The shaft of a 100 W servo motor, which also carries the magnets and closes their flux. z runs rearward from the mounting face; mm.

- Output: 8 h6 to z = −25; 3 × 3 × 14 key centred at −16.5, at 90°; M3 thread, 6 deep, in the end. It passes an 8.6 hole.
- Front bearing: 8 bore, z = 0.7 to 7.7, inner ring 12.5 outside.
- Magnets: bonded arcs, 13.56 inside, z = 14.8 to 53.8, in a 19.6 stator bore.
- Rear bearing: 6 bore, z = 64 to 70, inner ring 10.2 outside; it locates the shaft both ways.
- Encoder hub: 6.02 bore, z = 71.5 to 79.9, ±0.5 for setting; M2 set screws at 76.2, at 0° and 90°.
- A circuit board lies at 81.3.

Loads: 78 N sideways at z = −20, 54 N thrust either way, 0.955 N m, 5,000 rpm. Yearly number: 20,000.

Flux has to pass under the magnets, so a solid steel core is needed there anyway; making it one piece with the shaft saves a joint. C45 serves for both. The shaft is turned from bar at both ends, and its journals are ground to k5.

Bending is worst at the front bearing: 78 N × 24.2 mm / 50.3 mm³ = 38 MPa. The key sits 1.8 mm deep and presses on its wall with 239 N over 11 × 1.5 mm, about 15 MPa.

The core is 13.5 mm, which leaves a glue film under the arcs, and a 15.5 mm collar stops the front row. Shoulders of 10.5 and 8.5 mm meet the bearings' inner rings and stay below their outsides. Behind the rear bearing, a 5.7 mm groove takes a circlip, so the shaft is held both ways.

Two flats, 0.4 mm deep and 4 mm long, take the hub's set screws. Burrs stay below the bore, and the hub can still slide.

The part in CadQuery (millimetres):

```python
"""Shaft."""

import cadquery as cq

M3 = 3.0
FRONT_BEARING = (8.0, 22.0, 7.0, 12.5)  # 608
REAR_BEARING = (6.0, 19.0, 6.0, 10.2)  # 626
FRONT_BEARING_Z, REAR_BEARING_Z = 0.7, 64.0
JOURNAL_FIT, JOURNAL_LEAD = 0.006, 0.5  # k5
CLIP_GROOVE_D = 5.7
CLIP_GROOVE_W = 0.8
CLIP_Z = REAR_BEARING_Z + REAR_BEARING[2]
FRONT_WALL_Z = FRONT_BEARING_Z + FRONT_BEARING[2]
SHEET_T, SHEETS, STACK_Z = 0.35, 112, 14.7
STACK_L = SHEETS * SHEET_T
SHAFT_D, SHAFT_OUT, SHAFT_END = FRONT_BEARING[0], 25.0, 80.0
SHAFT_CHAMFER, CENTRE_HOLE, END_SINK = 0.5, 2.0, 3.4
KEY_W, KEY_L, KEY_SEAT, KEY_Z = 3.0, 14.0, 1.8, -16.5
KEYWAY_W = KEY_W - 0.02  # P9
END_THREAD, END_DRILL = 6.0, 8.0  # M3
FRONT_SHOULDER, REAR_SHOULDER = 10.5, 8.5
CORE_D, COLLAR_D, COLLAR_T = 13.5, 15.5, 1.0
MAGNET_L = 19.5
ROTOR_L = 2 * MAGNET_L
ROTOR_Z = STACK_Z + (STACK_L - ROTOR_L) / 2
FLAT_DEPTH, FLAT_L = 0.4, 4.0
SET_Z = 76.2
SET_ANGLES = (0, 90)


def shaft_steps():
    """Diameter, start and end of each step of the shaft."""
    journal, collar, core_end, groove_end = FRONT_BEARING_Z - JOURNAL_LEAD, ROTOR_Z - COLLAR_T, ROTOR_Z + ROTOR_L, CLIP_Z + CLIP_GROOVE_W
    return [(SHAFT_D, -SHAFT_OUT, journal), (SHAFT_D + JOURNAL_FIT, journal, FRONT_WALL_Z), (FRONT_SHOULDER, FRONT_WALL_Z, collar), (COLLAR_D, collar, ROTOR_Z),
            (CORE_D, ROTOR_Z, core_end), (REAR_SHOULDER, core_end, REAR_BEARING_Z), (REAR_BEARING[0] + JOURNAL_FIT, REAR_BEARING_Z, CLIP_Z),
            (CLIP_GROOVE_D, CLIP_Z, groove_end), (REAR_BEARING[0], groove_end, SHAFT_END)]


shaft = (
    cq.Workplane("XZ")
    .polyline([(0, -SHAFT_OUT), *[(d / 2, z) for d, *ends in shaft_steps() for z in ends], (0, SHAFT_END)])
    .close()
    .revolve(360, (0, 0), (0, 1))
)
shaft = shaft.faces("<Z or >Z").edges("%CIRCLE").chamfer(SHAFT_CHAMFER)
shaft = (
    shaft.edges("%CIRCLE")
    .filter(lambda e: abs(e.Center().z - ROTOR_Z - ROTOR_L) < 0.1 and abs(e.radius() - CORE_D / 2) < 0.1)
    .chamfer(SHAFT_CHAMFER)
)

front_end = cq.Workplane("XY", origin=(0, 0, -SHAFT_OUT))
shaft = (
    shaft.cut(front_end.circle(M3 / 2).extrude(END_THREAD))
    .cut(front_end.circle(2.5 / 2).extrude(END_DRILL))
    .cut(cq.Workplane(obj=cq.Solid.makeCone(END_SINK / 2, 0, END_SINK / 2, cq.Vector(0, 0, -SHAFT_OUT), cq.Vector(0, 0, 1))))
    .cut(cq.Workplane(obj=cq.Solid.makeCone(CENTRE_HOLE / 2, 0, CENTRE_HOLE / 2, cq.Vector(0, 0, SHAFT_END), cq.Vector(0, 0, -1))))
)

keyway = (
    cq.Workplane(cq.Plane(origin=(0, SHAFT_D / 2, KEY_Z), xDir=(0, 0, 1), normal=(0, 1, 0)))
    .slot2D(KEY_L, KEYWAY_W)
    .extrude(-KEY_SEAT)
)
shaft = shaft.cut(keyway)

flat = cq.Workplane("XY").box(2 * FLAT_DEPTH, REAR_BEARING[0], FLAT_L).translate((REAR_BEARING[0] / 2, 0, SET_Z))
for angle in SET_ANGLES:
    shaft = shaft.cut(flat.rotate((0, 0, 0), (0, 0, 1), angle))

result = shaft
```
